Two half-round steel plates close the ports of a water check valve. This part makes them tight against the iron wall round the ports.

- Datum: the wall's surface and the pipe's axis. The wall is flat to 57 mm across.
- Ports: two D shapes in a 46 mm circle, parted by a 12 mm bar, corners of 5.5 mm radius.
- Each shut plate's flat face lies 1.15 mm from the wall. It spans from 1.5 mm off the midline out to a 26.5 mm radius.
- A spring presses each plate with only about 1.5 N. Back pressure in the test adds 1,900 N, and the hinge then lets the plate sink up to 0.3 mm.
- No visible leak at 17.6 bar.
- Water from −10 to 110 °C, 70,000 closings; it must not come loose in the flow.
- 4,000 a year.

A closing force of 1.5 N can't press a whole flat face tight, yet 1,900 N would crush a lone lip. The seat therefore works in two stages. A bead 0.15 mm high runs round each port, 2 mm from its edge, and meets the plate first. Under back pressure it flattens, and the plate beds on the land around it: 1,900 N on about 400 mm² is 4.8 MPa.

EPDM stands hot water. It is pressed and cured directly on the primed wall, so no screw or groove is needed to hold it.

The disc is 55 mm across and 1 mm thick, clear of the edge of the flat wall. Its openings stand 1 mm back from the ports, which leaves bare iron for the mould to shut on. The edges slope by 10° to release from the mould.

The model, in OpenSCAD:

```openscad
// Seat.

$fn = 96;
fn_large = 240;  // for the seat and the port's outer arc
eps = 0.01;

PORT_D = 46;
BAR_W = 12;
PORT_R = 5.5;
// a land stays round each milled port for the mould to shut on
SEAT_D = 55;
SEAT_T = 1;
SEAT_LAND = 1;
SEAT_DRAFT = 10;
// the bead seals first; back pressure flattens it and the whole seat bears
BEAD_R = 0.75;
BEAD_H = 0.15;
BEAD_OFFSET = 2;

// centre of the upper corner round, the same however far the port is grown
CORNER_X = BAR_W / 2 + PORT_R;
CORNER_Y = sqrt(pow(PORT_D / 2 - PORT_R, 2) - pow(CORNER_X, 2));
CORNER_A = atan2(CORNER_Y, CORNER_X);  // where the corner round meets the outer arc

bead_z = SEAT_T + BEAD_H - BEAD_R;

// The D-shaped port on the +x side, grown all round.
module port_outline(grow) {
    offset(r = PORT_R + grow)
        intersection() {
            circle(r = PORT_D / 2 - PORT_R, $fn = fn_large);
            translate([CORNER_X, -PORT_D / 2]) square(PORT_D);
        }
}

// The port through the seat, widening upwards with the draft.
module port() {
    hull()
        for (z = [-eps, SEAT_T + eps])
            translate([0, 0, z])
                linear_extrude(height = eps)
                    port_outline(SEAT_LAND + z * tan(SEAT_DRAFT));
}

// Upper half of the bead's round section; the seat buries the rest.
module bead_section() {
    intersection() {
        circle(r = BEAD_R);
        translate([-2 * BEAD_R, 0]) square([4 * BEAD_R, 2 * BEAD_R]);
    }
}

// The bead round the port on the +x side, its pieces overlapping slightly.
module bead() {
    translate([0, 0, bead_z]) {
        // along the bar
        translate([BAR_W / 2 - BEAD_OFFSET, 0, 0])
            rotate([90, 0, 0])
                linear_extrude(height = 2 * (CORNER_Y + eps), center = true)
                    bead_section();

        // round the corners
        for (m = [0, 1])
            mirror([0, m, 0])
                translate([CORNER_X, CORNER_Y, 0])
                    rotate(CORNER_A)
                        rotate_extrude(angle = 180 - CORNER_A)
                            translate([PORT_R + BEAD_OFFSET, 0])
                                bead_section();

        // along the outer arc
        rotate(-CORNER_A - eps)
            rotate_extrude(angle = 2 * (CORNER_A + eps), $fn = fn_large)
                translate([PORT_D / 2 + BEAD_OFFSET, 0])
                    bead_section($fn = 96);
    }
}

// vulcanised onto the bare seat wall, with a bead round each port
module seat() {
    difference() {
        cylinder(
            h = SEAT_T,
            r1 = SEAT_D / 2,
            r2 = SEAT_D / 2 - SEAT_T * tan(SEAT_DRAFT),
            $fn = fn_large
        );
        for (m = [0, 1])
            mirror([m, 0, 0]) port();
    }
    for (m = [0, 1])
        mirror([m, 0, 0]) bead();
}

seat();
```
